Inside a 15 mm servo, one piece must hold three gears above the deck. Heights from the deck, plan from the case centre.

- Fourth gear at (-0.63, 1.25), on a fixed axle 2.99 mm thick, 11.3 long. The gear is 8.2 tall: 6.8 mm across up to 6.1, then 10.17. At peak it pushes sideways with 300 N.
- Third gear at (-7.08, 1.14): needle cup 4.6 x 5, top at 5.9. Its pinion rises from there; a 5 mm hub starts at 10.3 and a 6.3 collar turns at 11.35.
- First gear at (-4.56, -2.67): bearing 3 x 1 from the deck up.
- Output shaft at (7.75, 0), with an 11.6 mm wheel from 1.65 to 5.95, meshes with the fourth gear.
- Dowels, 2 mm, at (1.8, -4.95) and (-9.1, -4.95); M1.6 threads in the deck at (-11.2, 2.7) and (-12.7, -0.3).

Room inside: 29.1 x 13.1 mm, corners cut at x + y = 16.3. Annual need: 1,200.

Both ends of the axle must line up, so the bridge is a single C of 6061-T6, with the axle hole, dowel holes and needle seat cut in one set-up. The gap is milled from the side, and the first gear's seat and the dowel holes' lead-ins are cut from below.

The C opens toward the output. The fourth gear slides in between the jaws, and the output wheel can follow from the side. The jaws are 1.5 mm thick and 8.3 apart, which leaves the gear 0.1 mm of end play. Each takes up to 160 N, about 45 MPa on the axle's seat.

The upper hole is 2.99 mm, a push fit; the lower is 2.97 and grips. Pressing at the top would bend that jaw onto the gear, while the lower one can lie on an anvil.

Both dowels pass through the full height, so one of them ties the free ends of the jaws. A slot 5.3 mm wide lets the third gear's hub turn, and its edges stop the collar.

CAD program (FreeCAD, mm):

```python
"""Bridge. Holds the fourth gear's axle, the third gear's lower bearing and the first gear's upper one"""

import math
import FreeCAD as App
import Part
from FreeCAD import Vector


class Gear:
    def __init__(self, module, teeth, shift, addendum, thinning):
        self.module = module
        self.teeth = teeth
        self.shift = shift
        self.addendum = addendum
        self.thinning = thinning


class Ring:
    def __init__(self, bore, outside, width):
        self.bore = bore
        self.outside = outside
        self.width = width


LENGTH = 31
THICK = 15
SCREW_CLEAR = 1.8
EAR_R = 0.5
POCKET_R = 2.6
WALL = 0.95
ROOM_SLANT = 16.3
LEAD_IN, SEAT_STEP, SEAT_RELIEF = 0.3, 0.25, 0.6
STEEP_LEAD = (0.2, 60)
RING_PRESS, CUP_PRESS = 0.01, 0.02  # seats in light alloy: N7 for ball bearings, R6 for drawn cups
PRESSURE_ANGLE = 20
THIN_FAST, THIN_SLOW = 0.015, 0.008  # taken off each tooth; with the axle's play they leave 0.45 degrees at the output
MOTOR_PINION = PINION_1 = Gear(0.3, 9, 0.45, 0.85, THIN_FAST)
WHEEL_1, WHEEL_2 = Gear(0.3, 20, -0.45, 1, THIN_FAST), Gear(0.3, 28, -0.45, 1, THIN_FAST)
PINION_3, WHEEL_4 = Gear(0.3, 10, 0.55, 0.85, THIN_SLOW), Gear(0.3, 33, -0.55, 1, THIN_SLOW)
PINION_4, OUTPUT_WHEEL = Gear(0.4, 14, 0.6, 0.9, THIN_SLOW), Gear(0.4, 28, -0.4, 0.9, THIN_SLOW)
CENTRE_ANGLE, THIRD_ANGLE = 171.5, 181  # of the centre shaft from the output, and of the third from the centre shaft
AXLE_D = 3
AXLE_PLAY = 0.01
AXLE_PRESS = 0.02
DECK = 31.2
SMALL_BEARING, NEEDLE_CUP = Ring(1, 3, 1), Ring(2, 4.6, 5)  # 681, HK0205
OUTPUT = (7.75, 0)
MOTOR = (-8, 0)
DOWELS = ((1.8, -4.95), (-9.1, -4.95))
DOWEL_D = 2
BRIDGE_TOP, BRIDGE_STEP, JAW, BRIDGE_GAP = 42.5, 37.1, 1.5, 0.15
BRIDGE_END, BRIDGE_SLANT, BRIDGE_THROAT, POST_X = 3.5, 5, 5.3, (-8.6, -10.7)
BRIDGE_SCREWS = ((-11.2, 2.7), (-12.7, -0.3))


def involute(angle):
    return math.tan(angle) - angle


def tip_d(gear):
    return gear.module * (gear.teeth + 2 * (gear.shift + gear.addendum))


def centres(pinion, wheel):
    """Centre distance of a pair with profile shift."""
    teeth, flank = pinion.teeth + wheel.teeth, math.radians(PRESSURE_ANGLE)
    wanted, working = involute(flank) + 2 * math.tan(flank) * (pinion.shift + wheel.shift) / teeth, flank
    for _ in range(5):
        working -= (involute(working) - wanted) / math.tan(working) ** 2
    return pinion.module * teeth / 2 * math.cos(flank) / math.cos(working)


def polar(origin, radius, angle):
    return origin[0] + radius * math.cos(math.radians(angle)), origin[1] + radius * math.sin(math.radians(angle))


def heading(a, b):
    return math.degrees(math.atan2(b[1] - a[1], b[0] - a[0]))


def apex(a, from_a, b, from_b):
    """The point at the given distances from a and b, to the right of the line from a to b."""
    base = math.dist(a, b)
    return polar(a, from_a, heading(a, b) - math.degrees(math.acos((from_a**2 + base**2 - from_b**2) / (2 * from_a * base))))


CENTRE = polar(OUTPUT, centres(PINION_4, OUTPUT_WHEEL), CENTRE_ANGLE)
THIRD = polar(CENTRE, centres(PINION_3, WHEEL_4), THIRD_ANGLE)
FIRST = apex(MOTOR, centres(MOTOR_PINION, WHEEL_1), CENTRE, centres(PINION_1, WHEEL_2))


def about_x(upper):
    """A whole outline from its half above the x axis."""
    return [*upper, *[(x, -y, r) for x, y, r in reversed(upper)]]


def about_both(quarter):
    """A whole outline from its first quadrant."""
    return about_x([*quarter, *[(-x, y, r) for x, y, r in reversed(quarter)]])


def room(slant, grow=0.0):
    """The octagon inside the walls, grown all round."""
    x, y, slant = LENGTH / 2 - WALL + grow, THICK / 2 - WALL + grow, slant + grow * math.sqrt(2)
    return about_both([(x, slant - x, POCKET_R + grow), (slant - y, y, POCKET_R + grow)])


ROOM_Y = THICK / 2 - WALL
BRIDGE_Y = ROOM_Y - BRIDGE_GAP
BRIDGE = [(BRIDGE_END, -BRIDGE_Y, 1), (BRIDGE_END, BRIDGE_SLANT - BRIDGE_END, POCKET_R), (BRIDGE_SLANT - BRIDGE_Y, BRIDGE_Y, POCKET_R), *room(ROOM_SLANT, -BRIDGE_GAP)[2:6]]
THROAT_X, THROAT_BACK, THROAT_FRONT = THIRD[0] + BRIDGE_THROAT / 2, THIRD[1] + BRIDGE_THROAT / 2, THIRD[1] - BRIDGE_THROAT / 2
POSTS = [(BRIDGE_END, -THICK / 2, 0), (BRIDGE_END, THICK / 2, 0), (POST_X[0], THICK / 2, 0), (POST_X[0], THROAT_BACK, EAR_R), (THROAT_X, THROAT_BACK, POCKET_R),
         (THROAT_X, THROAT_FRONT, POCKET_R), (POST_X[1], THROAT_FRONT, EAR_R), (POST_X[1], -THICK / 2, 0)]
JAW_GAPS = [(CENTRE[0] - tip_d(gear) / 2 - BRIDGE_GAP, low, BRIDGE_TOP - JAW) for gear, low in ((PINION_4, DECK + JAW), (WHEEL_4, BRIDGE_STEP))]
AXLE_GUIDE = AXLE_D - AXLE_PLAY  # a push fit in the upper jaw, which nothing backs under the press
AXLE_SEAT = AXLE_GUIDE - AXLE_PRESS  # the lower jaw lies on the anvil and grips the axle


def outline(corners, z=0.0):
    """A face with rounded corners at a height."""
    points = [Vector(x, y, z) for x, y, _ in corners]
    turns = []
    for i, corner in enumerate(points):
        radius = corners[i][2]
        if not radius:
            turns.append([corner])
            continue
        back = (points[i - 1] - corner).normalize()
        ahead = (points[(i + 1) % len(points)] - corner).normalize()
        half = back.getAngle(ahead) / 2
        reach = radius / math.tan(half)
        middle = (back + ahead).normalize() * (radius / math.sin(half) - radius)
        turns.append([corner + back * reach, corner + middle, corner + ahead * reach])
    edges = []
    for i, turn in enumerate(turns):
        edges.append(Part.LineSegment(turns[i - 1][-1], turn[0]).toShape())
        if len(turn) == 3:
            edges.append(Part.Arc(*turn).toShape())
    return Part.Face(Part.Wire(edges))


def lead_deep(lead, angle):
    return lead / math.tan(math.radians(angle / 2))


def bore(part, at, d, start, end, lead=0.0, angle=90):
    """Cuts an upright hole from one height to another in the part; lead chamfers its mouth at the start."""
    mouth, direction = Vector(*at, start), Vector(0, 0, end - start)
    part = part.cut(Part.makeCylinder(d / 2, abs(end - start), mouth, direction))
    if lead:
        part = part.cut(Part.makeCone(d / 2 + lead, d / 2, lead_deep(lead, angle), mouth, direction))
    return part


def seat_d(bearing):
    return bearing.outside - (CUP_PRESS if bearing is NEEDLE_CUP else RING_PRESS)


def seat(part, at, bearing, mouth, floor):
    """Cuts a bearing's reamed seat, and behind it a relief that clears the turning ring."""
    part = bore(part, at, seat_d(bearing), mouth, floor, LEAD_IN)
    return bore(part, at, bearing.outside - 2 * SEAT_STEP, floor, floor + math.copysign(SEAT_RELIEF, floor - mouth))


step, top = BRIDGE_STEP - DECK, BRIDGE_TOP - DECK
rise = Vector(0, 0, top - step)
posts = outline(BRIDGE, step).extrude(rise).common(outline(POSTS, step).extrude(rise))
bridge = outline(BRIDGE).extrude(Vector(0, 0, step)).fuse(posts).removeSplitter()
bridge = bore(bridge, CENTRE, AXLE_SEAT, top, 0)
bridge = bore(bridge, CENTRE, AXLE_GUIDE, top, top - JAW, *STEEP_LEAD)
for at in DOWELS:
    bridge = bore(bridge, at, DOWEL_D, 0, top, *STEEP_LEAD)
for at in BRIDGE_SCREWS:
    bridge = bore(bridge, at, SCREW_CLEAR, 0, step)
bridge = seat(bridge, FIRST, SMALL_BEARING, 0, SMALL_BEARING.width)
bridge = bore(bridge, THIRD, seat_d(NEEDLE_CUP), step, step - NEEDLE_CUP.width, LEAD_IN)
bridge = bore(bridge, THIRD, NEEDLE_CUP.outside - 2 * SEAT_STEP, step, 0)
for back, low, high in JAW_GAPS:
    bridge = bridge.cut(Part.makeBox(LENGTH, THICK, high - low, Vector(back, -THICK / 2, low - DECK)))

result = bridge.removeSplitter()
Part.show(result)
```
